This housing joins the barrel, screw bearings and motor of a press actuator, and takes 3,000 N of thrust either way. Sizes run from its front face.

**Front:** bearing case with a 41.96 mm spigot, 7 long, held by four M5 on a 52 mm circle, driven from behind; 80 mm barrel clocked by a 3 mm pin 37 below the axis; four M8 tie rods on 83 × 44.

**Inside:** coupling, 39 mm across, from 17 mm back.

**Back, at 53:** motor plate with a 61.96 mm spigot, 3 long, pulled on by four M6 × 55 on 60 × 81, driven from the front; four M4 cover screws on 84 × 86, reaching in 7 mm.

**Below:** two M10 feet, 40 apart, at 28, 48 under the axis.

4 mm dowels to one side: case 27, plate 38. Counted from that side up over the top, the case's M5 sit at 45°, 135°, 225° and 315°, and its two 3 mm air holes at 110° and 290° on a 49 mm circle. Air moved by the piston leaves through an M8 breather. Outline: 96 high, 94 wide, 100 over ribbed side bands. 800 a year.

With its outline fixed and constant, the housing is sawn from a ribbed 6063-T6 extrusion, milled and anodised. The 42 mm seat for the bearing case and the 62 mm room behind it are bored from the back in one set-up, so bearings and motor share an axis.

The wall in front of the room is 15 mm thick. It carries the thrust: sheared round the room, 3,000 / (π × 62 × 15) is about 1 MPa. The M5 heads bear on its back.

The M6 heads sink 9 mm into the front face. They lie outside the 80 mm barrel, so the motor can come off with the barrel in place. The tie rods get 19 mm of M8 thread. For the cover screws only the last 15 mm is tapped; a 5.5 mm hole from the front leads to it.

Two 3 mm holes through the wall let air into the coupling's room, and the breather on one side lets it out.

The part in build123d (millimetres):

```python
"""Rear housing."""

import math
from build123d import *

LEAD_IN = 0.5  # chamfer at pilots and seats
WIDTH, HEIGHT, SHOULDER_WIDTH, CORNER = 100, 96, 94, 1.5
BAND, SLOPE_END = 26, 60
RIB_COUNT, RIB_DEPTH = 10, 0.3
MOUNT_SPAN, MOUNT_THREAD, MOUNT_DEPTH = 40, 10, 15  # M10 feet on the underside
PIN_SUNK = 6
PIN_R = 37
PIN_PRESS = 2.98
PIN_DRILL = 2.8
TIE_D = 8
TIE_SPAN = (83, 44)
AIR_D = 3
CASE_SPIGOT_D = 42
CASE_PCD = 52
VENT_PCD, VENT_ANGLES = 49, (110, 290)
DOWEL_L = 10
CASE_DOWEL = (27, 0)
PLATE_DOWEL = (38, 0)
DOWEL_PRESS = 3.98
DOWEL_DRILL = 3.8
DOWEL_HOLE_L = 6
HOUSING_L, HOUSING_MOUNT_Z = 53, 28
PLATE_BOLTS, PLATE_BOLT_SINK_D, PLATE_BOLT_SINK = (60, 81), 11, 9
COVER_BOLTS, CORNER_HOLE_D, CORNER_HOLE_L = (84, 86), 5.5, 38
ROOM_D, ROOM_FLOOR = 62, 15  # room for the coupling
BREATHER_THREAD = 8
BREATHER_TAP_L = 11
BREATHER_Z = 28
PITCH = {2.5: 0.45, 3: 0.5, 4: 0.7, 5: 0.8, 6: 1, 8: 1.25, 10: 1.5}
TAP_DRILL = {2.5: 2.05, 3: 2.5, 4: 3.3, 5: 4.2, 6: 5, 8: 6.8, 10: 8.5}
CLEAR = {2.5: 2.9, 3: 3.4, 4: 4.5, 5: 5.5, 6: 6.6, 8: 9, 10: 11}
DRILL_POINT = 140
TIE_TAP_L = 19
ON_FLOOR = (Align.CENTER, Align.CENTER, Align.MIN)
CUT = Mode.SUBTRACT


def corners(span):
    """The four places of a rectangular pattern."""
    return [(i * span[0] / 2, j * span[1] / 2) for i, j in ((1, 1), (-1, 1), (-1, -1), (1, -1))]


def polar(pcd, angles):
    return [(pcd / 2 * math.cos(math.radians(a)), pcd / 2 * math.sin(math.radians(a))) for a in angles]


def all_round(quarter):
    """A closed outline from its first quadrant, symmetric about both axes."""
    half = quarter + [(-x, y) for x, y in reversed(quarter)]
    return half + [(-x, -y) for x, y in half]


CASE_BOLT_AT = polar(CASE_PCD, (45, 135, 225, 315))
VENT_AT = polar(VENT_PCD, VENT_ANGLES)
PIN_AT = (0, -PIN_R)


def body_outline(ribbed=True):
    """Flat top and underside; each side rises to a finely ribbed band."""
    ribs = [(WIDTH / 2 - RIB_DEPTH * (k % 2), k * BAND / 2 / RIB_COUNT) for k in range(RIB_COUNT if ribbed else 0)]
    side, top = SHOULDER_WIDTH / 2, HEIGHT / 2
    return list(dict.fromkeys(all_round(ribs + [(WIDTH / 2, BAND / 2), (side, SLOPE_END / 2), (side, top - CORNER), (side - CORNER, top)])))


def half_section(points):
    """The sketch of a turned shape, from (diameter, z) points."""
    with BuildSketch(Plane.XZ) as sketch:
        Polygon(*[(d / 2, z) for d, z in points], align=None)
    return sketch.sketch


def turned(points, mode=Mode.ADD):
    revolve(half_section(points), Axis.Z, mode=mode)


def round_bar(d, z0, z1, at=((0, 0),), mode=Mode.ADD):
    with Locations(*[(x, y, z0) for x, y in at]):
        Cylinder(d / 2, z1 - z0, align=ON_FLOOR, mode=mode)


def facing(z, at, way):
    """Mouths of holes in an end face; way is -1 on a front face and 1 on a back face."""
    return [Plane((x, y, z), z_dir=(0, 0, way)) for x, y in at]


def sideways(y, at):
    """Mouths of holes in the top (y > 0) or the underside, at (x, z)."""
    return [Plane((x, y, z), z_dir=(0, math.copysign(1, y), 0)) for x, z in at]


def drilled(mouths, d, depth, point=True):
    tip = d / 2 / math.tan(math.radians(DRILL_POINT / 2)) if point else 0
    for mouth in mouths:
        revolve(mouth * half_section([(0, 0), (d, 0), (d, -depth), (0, -depth - tip)]), Axis(mouth.origin, mouth.z_dir), mode=CUT)


def tap_drill_depth(size, depth):
    return depth + math.ceil(2 * PITCH[size])


def tapped(mouths, size, depth):
    drilled(mouths, size, depth, point=False)
    drilled(mouths, TAP_DRILL[size], tap_drill_depth(size, depth))


def seat(d, mouth, floor):
    """A bore from z = mouth, with a lead-in."""
    inward = math.copysign(LEAD_IN, floor - mouth)
    turned([(0, mouth), (d + 2 * LEAD_IN, mouth), (d, mouth + inward), (d, floor), (0, floor)], CUT)


def pin_hole(z, way):
    """Reamed for the pin that clocks the barrel."""
    mouth = facing(z, [PIN_AT], way)
    drilled(mouth, PIN_PRESS, PIN_SUNK, point=False)
    drilled(mouth, PIN_DRILL, PIN_SUNK + 1)


def feet(z):
    return [(MOUNT_SPAN / 2, z), (-MOUNT_SPAN / 2, z)]


with BuildPart() as housing:
    with BuildSketch():
        Polygon(*body_outline(), align=None)
    extrude(amount=HOUSING_L)
    seat(CASE_SPIGOT_D, 0, ROOM_FLOOR)
    seat(ROOM_D, HOUSING_L, ROOM_FLOOR)
    tapped(facing(0, corners(TIE_SPAN), -1), TIE_D, TIE_TAP_L)
    round_bar(CLEAR[6], 0, HOUSING_L, corners(PLATE_BOLTS), CUT)
    round_bar(PLATE_BOLT_SINK_D, 0, PLATE_BOLT_SINK, corners(PLATE_BOLTS), CUT)
    drilled(facing(0, corners(COVER_BOLTS), -1), CORNER_HOLE_D, CORNER_HOLE_L)
    round_bar(4, CORNER_HOLE_L, HOUSING_L, corners(COVER_BOLTS), CUT)  # M4 for the cover bolts
    round_bar(CLEAR[5], 0, ROOM_FLOOR, CASE_BOLT_AT, CUT)
    round_bar(AIR_D, 0, ROOM_FLOOR, VENT_AT, CUT)
    dowels = facing(0, [CASE_DOWEL], -1) + facing(HOUSING_L, [PLATE_DOWEL], 1)
    drilled(dowels, DOWEL_PRESS, DOWEL_L / 2, point=False)
    drilled(dowels, DOWEL_DRILL, DOWEL_HOLE_L)
    pin_hole(0, -1)
    tapped(sideways(-HEIGHT / 2, feet(HOUSING_MOUNT_Z)), MOUNT_THREAD, MOUNT_DEPTH)
    breather = [Plane((WIDTH / 2, 0, BREATHER_Z), z_dir=(1, 0, 0))]
    drilled(breather, BREATHER_THREAD, BREATHER_TAP_L, point=False)
    drilled(breather, TAP_DRILL[BREATHER_THREAD], WIDTH / 2, point=False)

result = housing.part
```
